- Closes a motor's rear (IP65), keeps brake dust out, and carries the angle sensor's fixed parts.
- Datum: the motor's rear face and shaft axis; distances run rearward, angles as seen from the shaft's front.
- Motor: bore 36 mm; four M4 threads, 73 × 59 mm apart. They open into the motor, so their screws are set with thread sealant.
- Shaft: 10 mm, with a 10 × 22 × 7 mm lip seal.
- Code disc: 50 mm across, from 16.5 to 17.5 mm. Its hub, 16 mm across, starts at 7.5 mm.
- Circuit board: front face at 20.8 mm. Three M3 screws at radius 30.5 mm (60°, 180°, 300°), two 3 mm dowels at 90° and 270°.
- Emitter: 4.7 mm across, 6.2 mm long, at radius 21 mm, 120°, at least 1 mm from the disc. Its two leads run outward.
- Rear cover: on a 1 mm rubber gasket, squeezed to 0.8 mm; lip 77.7 mm outside, 1.7 mm deep; four M3 screws, 57 × 72 mm apart.
- Room: 96 mm square, but 44 mm from the axis at 0°.
- 5,000 a year.

Posts, seal seat and sealing faces all have to agree, so they belong in one piece. At 5,000 a year it is die-cast in A380, and only the working faces are machined.

The body is an 87 mm square with its corners cut off by 15 mm. It is 12 mm thick, with a 78 mm room over a 3.5 mm floor. A 35.96 mm spigot centres it in the motor, and a groove around it takes a 42 × 1.5 mm O-ring. The lip seal sits in a 22 mm bore through the spigot, inside a 28 mm boss.

Five posts of 8 mm are faced together at 20.8 mm, so the board lies flat. Three are tapped; two are reamed for the dowels. They stand at least 1.5 mm clear of the disc.

The emitter's 4.8 mm bore stops at 9 mm, which leaves 1.3 mm from lens to disc. A 3 mm slot lets its leads out. Pockets core out the thick corners.

CAD program (CadQuery, mm):

```python
"""Encoder base. z = 0 is the motor's rear face and z points forward, so distances rearward are negative here; x points to 0 degrees."""

import math
import cadquery as cq

DRAFT = 1.5  # outside faces of castings
CORE_DRAFT = 3  # faces that shrink on to the die
STOCK = 0.5  # left on a casting where it is machined
CAST_FILLET = 1.5
LEAD_IN = 0.5
PITCH = {3: 0.5, 4: 0.7, 5: 0.8}
CLEARANCE = {3: 3.4, 4: 4.5, 5: 5.5}
DRILL_POINT = 140
EDGE_R = 1.5
O_RING_CORD = 1.5
O_GROOVE_W = 2.15
O_GROOVE_DEPTH = 1.15
SEAL_W = 7
SEAL_SEAT_DEPTH = 7.3
PIN_GRIP = 0.02
BASE_T = 12
OCTAGON, OCTAGON_CUT = 87, 15
BASE_SCREWS = (73, 59)  # M4, across x and y
COVER_SCREWS = (57, 72)  # M3
COVER_THREAD = 7
BASE_POCKET_W, BASE_POCKET_XY = 4.5, (21, 38.5)  # cores out the corners
BASE_FLOOR, BASE_ROOM_D, BASE_BORE = 3.5, 78, 16
BASE_SPIGOT_D, BASE_SPIGOT_L, BASE_SPIGOT_PLAY = 36, 3, 0.04
BASE_SEAL_OD, BASE_BOSS_D, BASE_BOSS_END = 22, 28, -6.3  # a lip seal to DIN 3760 keeps the brake's dust from the optics
BASE_SEAL_SEAT = BASE_SPIGOT_L - SEAL_SEAT_DEPTH
BASE_O_RING_D = 42
POSTS, POST_R, POST_ANGLE, POST_D, POST_END = 3, 30.5, 60, 8, -20.8
DOWEL_D = 3
DOWEL_SUNK = 5.5
DOWEL_ANGLE = 90
TRACK_R = 21
TRACK_ANGLE = 120
EMITTER_D = 4.7
EMITTER_SEAT = -9
EMITTER_BOSS_END, EMITTER_SLOT = -13, 3


def polar(radius, angle):
    return radius * math.cos(math.radians(angle)), radius * math.sin(math.radians(angle))


def bolt_circle(radius, count, first=0):
    return [polar(radius, first + 360 * k / count) for k in range(count)]


def corners_of(across_x, across_y):
    return [(i * across_x / 2, j * across_y / 2) for i, j in ((1, 1), (-1, 1), (-1, -1), (1, -1))]


def lean(height, angle=CORE_DRAFT):
    return height * math.tan(math.radians(angle))


def level(z):
    return cq.Workplane("XY", origin=(0, 0, z))


def turned(line):
    """A turned shape, from the (radius, z) corners of its half section."""
    return cq.Workplane("XZ").polyline(line).close().revolve(360, (0, 0, 0), (0, 1, 0))


def drilled_depth(size, thread):
    """To the drill's tip under a blind thread."""
    return thread + 2.5 * PITCH[size] + lean((size - PITCH[size]) / 2, 90 - DRILL_POINT / 2)


def tapped_hole(size, thread):
    """The room of a blind tapped hole, from z = 0 down."""
    core, tip = (size - PITCH[size]) / 2, drilled_depth(size, thread)
    return turned([(0, 0), (size / 2, 0), (size / 2, -thread), (core, -thread), (core, lean(core, 90 - DRILL_POINT / 2) - tip), (0, -tip)])


BOARD_POSTS = bolt_circle(POST_R, POSTS, POST_ANGLE)
BOARD_DOWELS = bolt_circle(POST_R, 2, DOWEL_ANGLE)
TRACK_XY = polar(TRACK_R, TRACK_ANGLE)
BASE_SPIGOT_R = (BASE_SPIGOT_D - BASE_SPIGOT_PLAY) / 2
BASE_GROOVE = [BASE_O_RING_D + O_RING_CORD + side * O_GROOVE_W for side in (-1, 1)]
BASE_FRONT_LINE = [(BASE_SPIGOT_R - LEAD_IN, BASE_SPIGOT_L), (BASE_SPIGOT_R, BASE_SPIGOT_L - LEAD_IN), (BASE_SPIGOT_R, 0), (OCTAGON * 0.62, 0)]
BASE_SEAL_LINE = [(BASE_SEAL_OD / 2 + 0.3, BASE_SPIGOT_L), (BASE_SEAL_OD / 2, BASE_SPIGOT_L - 1), (BASE_SEAL_OD / 2, BASE_SEAL_SEAT),
                  (BASE_BORE / 2, BASE_SEAL_SEAT), (BASE_BORE / 2, BASE_BOSS_END - 1)]


def octagon():
    return cq.Sketch().rect(OCTAGON, OCTAGON).vertices().chamfer(OCTAGON_CUT).reset().vertices().fillet(EDGE_R).reset()


def encoder_base_casting():
    back, spigot = -BASE_T - STOCK, BASE_SPIGOT_D / 2 + STOCK
    casting = level(back).placeSketch(octagon()).extrude(BASE_T + 2 * STOCK, taper=DRAFT)
    casting = casting.union(turned([(0, 0), (0, BASE_SPIGOT_L), (spigot, BASE_SPIGOT_L), (spigot + lean(BASE_SPIGOT_L), 0)]))
    # the room, the seal's boss and its cored seat
    bore, seat = BASE_BORE / 2 - STOCK, (BASE_SEAL_OD - STOCK) / 2
    room = [(0, back), (BASE_ROOM_D / 2, back), (BASE_ROOM_D / 2 - lean(BASE_T - BASE_FLOOR), -BASE_FLOOR), (BASE_BOSS_D / 2 - lean(BASE_BOSS_END), -BASE_FLOOR),
            (BASE_BOSS_D / 2, BASE_BOSS_END), (bore, BASE_BOSS_END), (bore - 0.3, BASE_SEAL_SEAT + STOCK), (seat - lean(SEAL_W + 1), BASE_SEAL_SEAT + STOCK),
            (seat, BASE_SPIGOT_L), (0, BASE_SPIGOT_L)]
    floor_edges = cq.selectors.BoxSelector((-1, -1, -BASE_FLOOR - 0.1), (1, 1, -BASE_FLOOR + 0.1))
    casting = casting.cut(turned(room).edges(floor_edges).fillet(CAST_FILLET))
    casting = casting.union(
        level(-BASE_FLOOR).pushPoints(BOARD_POSTS + BOARD_DOWELS).circle(POST_D / 2).extrude(POST_END + BASE_FLOOR - STOCK, taper=2)
    )
    casting = casting.union(
        level(-BASE_FLOOR).pushPoints([TRACK_XY]).circle(POST_D / 2 + 0.5).extrude(EMITTER_BOSS_END + BASE_FLOOR, taper=CORE_DRAFT)
    )
    casting = casting.cut(
        level(STOCK).pushPoints(corners_of(*BASE_SCREWS)).circle((CLEARANCE[4] - STOCK) / 2).extrude(back - STOCK, taper=2.5)
    )
    for (x, y), (sx, sy) in zip(corners_of(*[2 * v for v in BASE_POCKET_XY]), corners_of(*COVER_SCREWS)):
        length, angle = math.hypot(sx - x, sy - y), math.degrees(math.atan2(sy - y, sx - x))
        casting = casting.cut(
            level(STOCK)
            .pushPoints([((x + sx) / 2, (y + sy) / 2)])
            .slot2D(length + BASE_POCKET_W, BASE_POCKET_W, angle)
            .pushPoints([(y, x)])
            .circle(BASE_POCKET_W / 2)
            .extrude(COVER_THREAD - BASE_T - STOCK, taper=2 * CORE_DRAFT)
        )
    return casting


far, inside = BASE_FRONT_LINE[-1][0], BASE_ROOM_D / 2 - 1
base = (
    encoder_base_casting()
    .cut(turned([*BASE_FRONT_LINE, (far, BASE_SPIGOT_L)]))
    .cut(turned([(far, -BASE_T), (inside, -BASE_T), (inside, POST_END), (0, POST_END), (0, POST_END - 1), (far, POST_END - 1)]))
    .cut(turned([(0, BASE_SPIGOT_L), *BASE_SEAL_LINE, (0, BASE_SEAL_LINE[-1][1])]))
    .cut(level(-O_GROOVE_DEPTH).circle(BASE_GROOVE[1] / 2).circle(BASE_GROOVE[0] / 2).extrude(O_GROOVE_DEPTH))
    .cut(level(-BASE_T - 1).pushPoints(corners_of(*BASE_SCREWS)).circle(CLEARANCE[4] / 2).extrude(BASE_T + 2))
    .cut(level(-BASE_T - 1).pushPoints(corners_of(*COVER_SCREWS)).circle(3 / 2).extrude(BASE_T + 2))
)
post_thread = tapped_hole(3, COVER_THREAD).rotate((0, 0, 0), (1, 0, 0), 180)
for x, y in BOARD_POSTS:
    base = base.cut(post_thread.translate((x, y, POST_END)))
base = base.cut(level(POST_END).pushPoints(BOARD_DOWELS).circle((DOWEL_D - PIN_GRIP) / 2).extrude(DOWEL_SUNK + 1))
# the emitter's seat and the way for its leads
base = base.cut(
    level(EMITTER_BOSS_END).pushPoints([TRACK_XY]).circle((EMITTER_D + 0.1) / 2).extrude(EMITTER_SEAT - EMITTER_BOSS_END)
)
base = base.cut(
    level(EMITTER_BOSS_END)
    .pushPoints([polar(TRACK_R + POST_D / 2, TRACK_ANGLE)])
    .slot2D(POST_D + EMITTER_SLOT, EMITTER_SLOT, TRACK_ANGLE)
    .extrude(-BASE_FLOOR - STOCK - EMITTER_BOSS_END)
)

result = base
```
